An 18 mm rod swings in a 19 mm wide slot round a drum of 116 mm diameter, and something must travel with the rod to keep the slot shut against fingers and dirt. Measured from the slot's middle, the slot runs 92° to each side and the rod swings 75° to each side. A track 23.4 mm wide, with a floor of 114.4 mm diameter, is turned into the drum along the slot. Nothing may stand above the drum's surface, since a saddle sits on it there. The closure goes on while the drum's ends are free; the rod is screwed in afterwards, from outside. Movement is by hand, the load is negligible, and 50 are needed a year.

The track is only 0.8 mm deep, so the closure is a thin band: 0.5 mm stainless 304, laser cut flat and rolled to an open ring. Its bore is 114.6 mm, which leaves 0.1 mm to the track's floor and 0.2 mm under the drum's surface.

The band is 23 mm wide and covers the slot by 2 mm on each side. An 18.4 mm hole in its middle lets the rod carry it along.

It spans 350°, with the gap opposite the rod. With the rod at 75°, the gap's nearer edge is 180 − 75 − 5 = 100° from the slot's middle, 8° past the slot's end, so the gap never shows. The open ring springs over the 116 mm drum from one end; at this thickness the bending stress is only about 10 MPa in the full band. Beside the hole 23 − 18.4 = 4.6 mm of width carry the same moment, a fifth of the band, so the stress there is about 50 MPa. Stainless 304 yields at about 200 MPa, so the ring springs back.

The part in build123d (millimetres):

```python
"""Shutter. z is the drum's axis and starts at one edge of the band; angles count from the gap's middle, so the rod's hole lies at 180 degrees."""

import math
from collections import namedtuple
from dataclasses import dataclass
from build123d import *

DRUM_D = 116
SHUTTER_W = 23
SHUTTER_T = 0.5
SHUTTER_BORE = 114.6
SHUTTER_ARC = 350
STALK_D = 18


@dataclass(frozen=True)
class Round:
    """A corner of an outline that is rounded to this radius."""
    radius: float


@dataclass(frozen=True)
class Arc:
    """A corner of an outline that is reached along an arc; a positive radius turns clockwise."""
    radius: float


def outline(corners, plane=Plane.XY):
    """A closed sketch through (x, y) corners. A third item is a chamfer's size, a Round or an Arc."""
    points = [Vector(c[0], c[1]) for c in corners]
    path = []
    for k, (corner, here) in enumerate(zip(corners, points)):
        how = corner[2] if len(corner) > 2 else None
        back, ahead = (points[k - 1] - here).normalized(), (points[(k + 1) % len(points)] - here).normalized()
        if isinstance(how, Round):
            leg = how.radius / math.tan(math.acos(back.dot(ahead)) / 2)
            path += [(here + back * leg, 0), (here + ahead * leg, math.copysign(how.radius, back.cross(ahead).Z))]
        elif isinstance(how, Arc):
            path.append((here, how.radius))
        elif how:
            path += [(here + back * how, 0), (here + ahead * how, 0)]
        else:
            path.append((here, 0))
    with BuildSketch(plane) as sketch:
        with BuildLine():
            for (start, _), (end, radius) in zip(path[-1:] + path, path):
                if radius:
                    RadiusArc(start, end, radius)
                elif (end - start).length > 1e-6:
                    Line(start, end)
        make_face()
    return sketch.sketch


SECTIONS = []     # the turned sections of the pieces built so far


def half_section(*corners):
    """The sketch of a turned piece, from (diameter, z) corners."""
    SECTIONS.append(outline([(d / 2, *rest) for d, *rest in corners], Plane.XZ))
    return SECTIONS[-1]


def facing(point, normal):
    """A place on a face: its z points out of the metal."""
    return Plane(point, z_dir=normal).location


def polar(radius, angle, z=0):
    return radius * math.cos(math.radians(angle)), radius * math.sin(math.radians(angle)), z


def around(count, d, z, start=0):
    """Places round a cylinder, facing outward."""
    return [facing(polar(d / 2, start + k * 360 / count, z), polar(1, start + k * 360 / count)) for k in range(count)]


Hole = namedtuple("Hole", "kind place d depth drill_depth through")
HOLE_TABLE = []   # the holes of the pieces built so far, as a drawing lists them


def _hole(kind, places, d, depth, drill_depth, through, *steps):
    HOLE_TABLE.extend(Hole(kind, place, d, depth, drill_depth, through) for place in places)
    last_d, last_z = steps[-1]
    point = 0 if through or kind in ("flat", "sunk") else 0.3 * last_d
    tool = Solid.revolve(half_section((0, 0), *steps, (0, last_z - point)).face(), 360, Axis.Z)
    with Locations(*places):
        add(tool, mode=Mode.SUBTRACT)


def drilled(places, d, depth, through=True):
    _hole("drill", places, d, depth, depth, through, (d, 0), (d, -depth))


gap = (360 - SHUTTER_ARC) / 2
with BuildPart() as shutter:
    revolve(outline([(SHUTTER_BORE / 2 + r, z) for r, z in ((0, 0), (SHUTTER_T, 0), (SHUTTER_T, SHUTTER_W), (0, SHUTTER_W))],
                    Plane.XZ.rotated((0, 0, gap))), Axis.Z, SHUTTER_ARC)
    drilled(around(1, DRUM_D, SHUTTER_W / 2, 180), STALK_D + 0.4, 3)

result = shutter.part
```
